A drone's wing is closed from two formed ABS skins, each 1 mm thick, that meet edge to edge along the leading edge. This part backs that seam over the inner half of the left wing.

Datum: x from the aircraft's centre line, y aft from the tip of its nose probe.
- The leading edge runs straight from x 205, y 343 to x 1015, y 670. The wing's thickness falls from 53 to 23 over that length.
- The root rib's outer face is at x 210.6. The backing of the outer half begins at x 604.
- Ribs behind the seam begin 11 mm aft of the leading edge.
- Air suction at the nose tries to open the seam, at about 1 kPa.
- Rain and strong sun; the skins lengthen as they warm.

Needed: 120 a year.

Two 1 mm edges give almost no area for adhesive, so the strip turns the butt seam into a lap joint. It is a thin channel that fits inside the nose and is bonded to both skins.

The section changes all along the tapering wing, and a forming tool for so small a piece would not pay. I print it in nylon powder. Nylon grows with heat about as much as ABS, so a strip some 424 mm long does not shear its bond in the sun.

The wall is 0.9 mm, enough to hold the shape while the skins do the carrying. Under each skin it reaches 10 mm back from the leading edge, measured square to it, and stops just ahead of the ribs. The outer faces lie 1.15 below the wing's surface: the skin and 0.15 for adhesive. Each end has a 0.15 gap to its neighbour.

CAD program (CadQuery, mm):

```python
"""Left inner strip."""

import math
import cadquery as cq

SEAM_X = 205
TIP_X = 1015
# lead, trail, parting, crown, belly, above, below, washout, reflex
ROOT_ROW = (343, 678, 173, 200, 147, 1.1, 1.1, 0, 0)
TIP_ROW = (670, 850, 180, 191, 168, 1.1, 1.1, 9, 6)  # the chord, and the washout and reflex that trim the wing
UP, DOWN = 1, -1
SKIN = 1
RIB = 3
BOND = 0.15
LINING = SKIN + BOND  # depth of all that is bonded under a skin
NOSE_STRIP, NOSE_LAP, NOSE_STRIP_X = 0.9, 10, 604  # wall, lap under each skin and joint in the wing
SEAL = 2.6
ROOT_FACE = SEAM_X + SEAL  # the root rib lies back under the skins by the room for its gasket


def row(x):
    """The straight taper of the wing."""
    t = (x - SEAM_X) / (TIP_X - SEAM_X)
    return [a + (b - a) * t for a, b in zip(ROOT_ROW, TIP_ROW)]


def aerofoil(w, depth, edge):
    """Half thickness at w, the root of the share of the chord."""
    def swell(v):
        return v * (1 - v * v)
    crest = math.sqrt(1 / 3)
    return (depth - edge * crest ** 4) * swell(w) / swell(crest) + edge * w ** 4


def outside(x, w, side):
    lead, trail, parting, crown, belly, above, below, washout, reflex = row(x)
    depth, edge = (crown - parting, above) if side == UP else (parting - belly, below)
    rise = washout * w ** 2 + reflex * w ** 8  # how far the section's middle line lies above its leading edge
    return lead + (trail - lead) * w * w, parting + rise + side * aerofoil(w, depth, edge)


def under(x, w, side, depth):
    """y and z of the surface that lies depth under the outside."""
    y, z = outside(x, w, side)
    wy, wz = (b - a for a, b in zip(outside(x, w - 0.0001, side), outside(x, w + 0.0001, side)))
    xy, xz = ((b - a) / 0.02 for a, b in zip(outside(x - 0.01, w, side), outside(x + 0.01, w, side)))
    ny, nz = side * wz / math.hypot(wy, wz), -side * wy / math.hypot(wy, wz)
    reach = depth * math.hypot(1, xy * ny + xz * nz)
    return y + reach * ny, z + reach * nz


def solve(short, a, b):
    """Where short() stops being true, between a and b."""
    for _ in range(26):
        middle = (a + b) / 2
        a, b = (middle, b) if short(middle) else (a, middle)
    return middle


def station(x, y, side, depth):
    return solve(lambda w: under(x, w, side, depth)[0] < y, 0, 1.1)


def height(x, y, side, depth):
    return under(x, station(x, y, side, depth), side, depth)[1]


def room(x, y, depth):
    """Clear height between the skins."""
    return height(x, y, UP, depth) - height(x, y, DOWN, depth)


def nose_lap(x):
    """Where the strip behind the leading edge ends."""
    return row(x)[0] + NOSE_LAP * math.hypot(1, row(x + 0.5)[0] - row(x - 0.5)[0])


def steps(a, b, count):
    return [a + (b - a) * i / count for i in range(count + 1)]


def contour(x, side, depth, front, back):
    """Points on the section's curve at x, from y = front to y = back."""
    a, b = station(x, front, side, depth), station(x, back, side, depth)
    return [under(x, w, side, depth) for w in steps(a, b, 20)]


def section(x):
    """The strip's closed outline at x."""
    inside = LINING + NOSE_STRIP
    back = nose_lap(x)
    fronts = [solve(lambda y: room(x, y, depth) < 2, under(x, 0, UP, depth)[0], back) for depth in (LINING, inside)]
    (a, d), (b, c) = (
        [contour(x, side, depth, front, back) for side in (UP, DOWN)]
        for depth, front in zip((LINING, inside), fronts)
    )
    knots = list(range(len(a)))
    return (
        cq.Workplane("YZ", origin=(x, 0, 0))
        .spline(a, parameters=knots)
        .lineTo(*b[-1])
        .spline(b[::-1], parameters=knots)
        .lineTo(*c[0])
        .spline(c, parameters=knots)
        .lineTo(*d[-1])
        .spline(d[::-1], parameters=knots)
        .close()
        .val()
    )


def nose_strip(x0, x1):
    """Both skins are bonded over it, so that the leading edge is a lap joint."""
    # The wing is ruled from end to end
    return cq.Workplane(obj=cq.Solid.makeLoft([section(x0), section(x1)], True))


result = nose_strip(ROOT_FACE + RIB + BOND, NOSE_STRIP_X - BOND)
```
